Three of these carry a 3,000 kg vehicle from a steel ring; we need 60 a year. Datum is the pawl's pin axis, x outward, z up.

The ring's bore edge is at x = 24. Coming down, it must fold the pawl easily, until the pawl lies inside that edge. Lifting, it pushes up with 9.8 kN at about x = 33, doubled at proof. A fixed stop plane then blocks the pawl: it passes 14.5 behind the axis, leans 30° outward, and is solid from 11.3 to 27 up along it.

To release, a flat collar between x = −29 and −19.5 rises from z = −16 to 6 and must turn the pawl by 51°. Inboard of x = −4 a solid lintel lies at z = 17; the pawl may stop on it at 55°.

The 20 mm pin runs in two bushes, 22 outside and 20 long. A torsion spring, 10.6 wide and 28 across, sits round their inner ends. The window is 43 wide. Seawater.

At proof load this part takes 19.6 kN on a short lever, in seawater, so I use duplex 2205, with a yield of 450 MPa. It is a flat outline 26 thick, milled from a block, with a slot from a third side, then tumbled.

The finger reaches 42.5 out, with a flat sole for the ring. Its back slopes at 40°, so a descending ring pushes it down and in.

An ear rises behind the finger onto the stop plane. Contact is about 11 × 26 mm, and 9.8 kN × 33 / 16.8 = 19 kN gives 66 MPa.

The heel ends in a 4.5 mm knuckle, 25 from the axis. A 22 mm rise of the collar turns it by the 51° asked. A notch clears the collar's rim, and the heel's back is cut to lie flat on the lintel at 55°.

A hub 26 across and 41.5 wide holds both bushes, which stand 0.5 proud and take the side thrust. An 11 mm slot in its middle takes the spring.

The model, in FreeCAD:

```python
"""Pawl. Flat in XY, with its pin along Z through the origin: x is outward, and y is up, the brief's z."""

import FreeCAD as App
import Part
from FreeCAD import Vector
from math import cos, radians, sin, tan

PIVOT_Z = 64  # this and LINTEL_Z count from a level 64 below the pin's axis; only their difference matters here
LINTEL_Z = 81
STOP_LEAN, STOP_OFFSET = 30, 14.5  # the loaded pawl's ear bears on the stop plane, which leans so far and passes so far behind the pin
PAWL_W, PAWL_REACH, PAWL_DROP, PAWL_TIP_H, PAWL_TIP_R, PAWL_SLOPE, PAWL_CHAMFER = 26, 42.5, 20.5, 11, 6, 40, 0.4
HUB_D, HUB_W = 26, 41.5
PAWL_FOLD = 55
EYE_R, EYE_ROUND, EAR_ROOT_ANGLE, ROOT_R, SOLE_X, BELLY_ANGLE = LINTEL_Z - PIVOT_Z, 13, 121, 5.5, 6, 252
HEEL_L, HEEL_R, HEEL_ANGLE, HEEL_BACK_L, HEEL_TIP_L = 25, 4.5, 206, 12, 28.3  # the knuckle stays on the collar's flat for the whole stroke
HEEL_LAND = 2  # a flat beside the knuckle takes the collar's force while the pawl is loaded
NOTCH_ANGLE, NOTCH_OFFSET, NOTCH_R = 233, 17.2, 3.2  # clears the raised collar's rim
SPRING_SLOT_W, SPRING_SLOT_ANGLE = 11, 75
SPRING_SLOT_STEPS = [(13.3, 12.5), (9.5, 16.5)]  # floor and end of each step, from the pin
BUSH_D = 22


def polar(radius, angle, about=(0, 0)):
    return about[0] + radius * cos(radians(angle)), about[1] + radius * sin(radians(angle))


def flank(angle, point):
    """The line through the point that faces that way, as (angle, distance from the origin)."""
    return angle, point[0] * cos(radians(angle)) + point[1] * sin(radians(angle))


def meet(first, second):
    """The corner between two such lines."""
    turn = radians(second[0] - first[0])
    return polar((second[1] - first[1] * cos(turn)) / sin(turn), first[0] + 90, polar(first[1], first[0]))


KNUCKLE = polar(HEEL_L, HEEL_ANGLE)
BACK, STOP = flank(90 - PAWL_SLOPE, (PAWL_REACH, PAWL_TIP_H - PAWL_DROP)), (180 - STOP_LEAN, STOP_OFFSET)
EAR_ROOT, HEEL_BACK, NOTCH = (EAR_ROOT_ANGLE, EYE_R), (90 + PAWL_FOLD, EYE_R), (NOTCH_ANGLE, NOTCH_OFFSET)
LAND, THROAT = (flank(angle, polar(HEEL_R, angle, KNUCKLE)) for angle in (270, NOTCH_ANGLE + 90))
PAWL_OUTLINE = [(SOLE_X, -PAWL_DROP), (PAWL_REACH, -PAWL_DROP, 1), (PAWL_REACH, PAWL_TIP_H - PAWL_DROP, PAWL_TIP_R), (*meet(BACK, STOP), -0.5),
                (*meet(STOP, EAR_ROOT), ROOT_R), (*meet(EAR_ROOT, HEEL_BACK), EYE_ROUND), (*meet(HEEL_BACK, (180 + PAWL_FOLD, HEEL_BACK_L)), ROOT_R),
                (*polar(HEEL_TIP_L, HEEL_ANGLE), 2), (KNUCKLE[0] - HEEL_LAND, KNUCKLE[1] - HEEL_R, 0.5), (*meet(LAND, THROAT), HEEL_R),
                (*meet(THROAT, NOTCH), NOTCH_R), (*meet(NOTCH, flank(BELLY_ANGLE, (SOLE_X, -PAWL_DROP))), EYE_ROUND)]


def outline(corners):
    """A face through the corners; a corner's third figure rounds it, or chamfers it if negative."""
    points = [Vector(corner[0], corner[1], 0) for corner in corners]
    turns = []
    for i, (u, v, *edge) in enumerate(corners):
        corner = points[i]
        if not edge:
            turns.append((corner, corner, []))
            continue
        back = (points[i - 1] - corner).normalize()
        ahead = (points[(i + 1) % len(points)] - corner).normalize()
        half = back.getAngle(ahead) / 2
        size = edge[0]
        setback = size / tan(half) if size > 0 else -size
        start, end = corner + back * setback, corner + ahead * setback
        if size > 0:
            middle = corner + (back + ahead).normalize() * (size / sin(half) - size)
            turns.append((start, end, [Part.Arc(start, middle, end).toShape()]))
        else:
            turns.append((start, end, [Part.LineSegment(start, end).toShape()]))
    edges = []
    for (_, end, turn), (start, _, _) in zip(turns, turns[1:] + turns[:1]):
        edges += turn + [Part.LineSegment(end, start).toShape()]
    return Part.Face(Part.Wire(edges))


def spring_slot(floor, end):
    """One step of the spring's slot, round at its end and open at the back."""
    half = SPRING_SLOT_W / 2
    first, last = Vector(floor, half - end, half), Vector(floor, half - end, -half)
    sides = Part.makePolygon([first, Vector(floor, 2 * PAWL_REACH, half), Vector(floor, 2 * PAWL_REACH, -half), last])
    tip = Part.Arc(last, Vector(floor, -end, 0), first).toShape()
    slot = Part.Face(Part.Wire(sides.Edges + [tip])).extrude(Vector(-PAWL_REACH, 0, 0))
    slot.rotate(Vector(0, 0, 0), Vector(0, 0, 1), SPRING_SLOT_ANGLE)
    return slot


pawl = outline(PAWL_OUTLINE).extrude(Vector(0, 0, PAWL_W))
pawl.translate(Vector(0, 0, -PAWL_W / 2))
rim = [e for e in pawl.Edges if abs(e.CenterOfMass.z) > PAWL_W / 2 - 0.01 and e.CenterOfMass.x > EYE_R]
pawl = pawl.makeChamfer(PAWL_CHAMFER, rim)
pawl = pawl.fuse(Part.makeCylinder(HUB_D / 2, HUB_W, Vector(0, 0, -HUB_W / 2))).removeSplitter()
for floor, end in SPRING_SLOT_STEPS:
    pawl = pawl.cut(spring_slot(floor, end))
pawl = pawl.cut(Part.makeCylinder(BUSH_D / 2, HUB_W, Vector(0, 0, -HUB_W / 2)))
for side in (1, -1):
    sink = BUSH_D / 2 + 0.5
    pawl = pawl.cut(Part.makeCone(sink, 0, sink, Vector(0, 0, side * HUB_W / 2), Vector(0, 0, -side)))

result = pawl.removeSplitter()
Part.show(result)
```
